Under the tip of a lifting arm's jib, a steel tube 50 mm wide, sits the eye from which everything hangs.

- Eye centre 22 mm below the tube and 50 mm from its end, measured over the 4 mm cap that closes it.
- Takes customers' grippers on a 20 mm bolt. As delivered it carries a shackle with a 16 mm bolt, a 21 mm gap and eyes of 30 mm diameter, which must swing without touching the tube.
- Load: 250 kg, proof-tested at 125%.
- People push the load sideways with 300 N, about 200 mm below the tube; assume that the shackle doesn't give way.
- The eye is in the jib's lengthwise plane.
- Workshop air with coolant mist; 60 pieces a year.

I cut the lug by laser from 15 mm S355 and weld it under the tube. The thickness leaves the shackle 3 mm each side.

The hole is 21 mm, for the 20 mm bolt. The shackle's 16 mm bolt rests 2.5 mm below the hole's centre, so its eyes clear the tube by 22 + 2.5 − 15 = 9.5 mm.

A 23 mm radius under the hole leaves 12.5 mm of metal. Level with the hole's centre there are 44 × 15 = 660 mm², so the 3.1 kN proof load makes only 5 N/mm².

The sideways push asks more: 300 N × 0.2 m = 60 N·m. The lug therefore widens at 45° to 90 mm at the tube, where that moment gives 18 N/mm² and the weld is long. Level with the hole it is about 32 N/mm². Its edge stays 5 mm short of the capped end, and so 1 mm short of the joint between tube and cap.

The model, in CadQuery:

```python
"""Hook lug. The origin is the eye's centre, on one face of the lug; y points up to the tube."""

import math
import cadquery as cq

HOOK_HOLE, HOOK_DROP, HOOK_LUG, HOOK_LUG_T = 21, 22, 90, 15


def sin(angle):
    return math.sin(math.radians(angle))


def cos(angle):
    return math.cos(math.radians(angle))


radius = HOOK_DROP + 1
touch = (radius * sin(45), -radius * cos(45))
shoulder = (HOOK_LUG / 2, touch[1] + HOOK_LUG / 2 - touch[0])

result = (
    cq.Workplane("XY")
    .moveTo(*touch)
    .lineTo(*shoulder)
    .lineTo(HOOK_LUG / 2, HOOK_DROP)
    .lineTo(-HOOK_LUG / 2, HOOK_DROP)
    .lineTo(-shoulder[0], shoulder[1])
    .lineTo(-touch[0], touch[1])
    .threePointArc((0, -radius), touch)
    .close()
    .moveTo(0, 0)
    .circle(HOOK_HOLE / 2)
    .extrude(HOOK_LUG_T)
)
```
